We need the plate that hangs a retract drive in a model's wing. Take the point over the leg's pivot as datum, x toward the motor.

Underneath is a two-part plastic body, split along the x axis, 21 mm wide, or 23.7 mm over the bosses of its outer screws, starting at x = -21. It offers holes for 2 mm tapping screws at x = -13.5, 6.1 mm to each side, and x = 10.5, 9.75 mm to each side. The wing's rails, 26 mm apart inside and 50 mm outside, take four 3 mm countersunk screws on 33 mm along x and 36 mm across, centred on x = -0.5.

A 13 mm wide trunnion stands out through the plate from x = -5.6 onward, and the leg folds down over the +x side. Landings bring 69 N from the leg down into the body, away from the plate, or 3 N m tipping either way. Grass strips, some fuel and grease. Yearly need: 6,000.

The plate spans the split in the body, so it also ties the two halves together, with two screws into each. I mould it in PA6-GF30, 2.5 mm thick, parted on its flat underside; the pins that core the holes meet the countersinks.

The outline is 41 × 44 mm, which leaves 4 mm from each rail screw's centre to the edge and bears on 9 mm of each rail. The slot is 13.6 mm wide, 0.3 mm clear of the trunnion on each side. It runs out at the motor end, because the leg has to lie down there. That leaves two arms 15.2 mm wide joined by a 14.5 mm bridge.

All eight screws are countersunk, so nothing stands up beside the folded leg. Of the single loads, tipping about the x axis loads the body screws most: 3,000 N mm over their mean spacing of 15.9 mm is 190 N on two screws.

CAD program (CadQuery, mm):

```python
"""Flange plate."""

import cadquery as cq

HEAD_X = -21
DRAFT = 1
FLANGE_L, FLANGE_W, FLANGE_T, FLANGE_R = 41, 44, 2.5, 3.5
FLANGE_X = HEAD_X + FLANGE_L / 2
MOUNT_ALONG, MOUNT_ACROSS, MOUNT_D, MOUNT_SINK = 33, 36, 3.2, 6.2  # four 3 mm screws into the wing's rails
FLANGE_SLOT_X, FLANGE_SLOT_W = -6.5, 13.6
FLANGE_SCREWS = [(-13.5, 6.1), (10.5, 9.75)]  # x, and the distance along y to each side
FLANGE_HEAD_D = 4
FLANGE_CLEAR = 2.2


def flange_outside():
    """The flange without its holes: underside on z = 0, the pivot under the origin."""
    x0, x1 = HEAD_X, HEAD_X + FLANGE_L
    y, slot_y = FLANGE_W / 2, FLANGE_SLOT_W / 2
    r, slot_r, mouth_r = FLANGE_R, 0.6, 1
    return (
        cq.Workplane("XY")
        .moveTo(x0 + r, -y)
        .lineTo(x1 - r, -y)
        .tangentArcPoint((r, r))
        .lineTo(x1, -slot_y - mouth_r)
        .tangentArcPoint((-mouth_r, mouth_r))
        .lineTo(FLANGE_SLOT_X + slot_r, -slot_y)
        .tangentArcPoint((-slot_r, slot_r))
        .lineTo(FLANGE_SLOT_X, slot_y - slot_r)
        .tangentArcPoint((slot_r, slot_r))
        .lineTo(x1 - mouth_r, slot_y)
        .tangentArcPoint((mouth_r, mouth_r))
        .lineTo(x1, y - r)
        .tangentArcPoint((-r, r))
        .lineTo(x0 + r, y)
        .tangentArcPoint((-r, -r))
        .lineTo(x0, -y + r)
        .tangentArcPoint((r, -r))
        .close()
        .extrude(FLANGE_T, taper=DRAFT)
        .faces(">Z")
        .edges()
        .fillet(0.4)
    )


result = (
    flange_outside()
    .copyWorkplane(cq.Workplane("XY", origin=(FLANGE_X, 0, FLANGE_T)))
    .rarray(MOUNT_ALONG, MOUNT_ACROSS, 2, 2)
    .cskHole(MOUNT_D, MOUNT_SINK, 90)
    .copyWorkplane(cq.Workplane("XY", origin=(0, 0, FLANGE_T)))
    .pushPoints([(x, s * z) for x, z in FLANGE_SCREWS for s in (1, -1)])
    .cskHole(FLANGE_CLEAR, FLANGE_HEAD_D, 90)
)
```
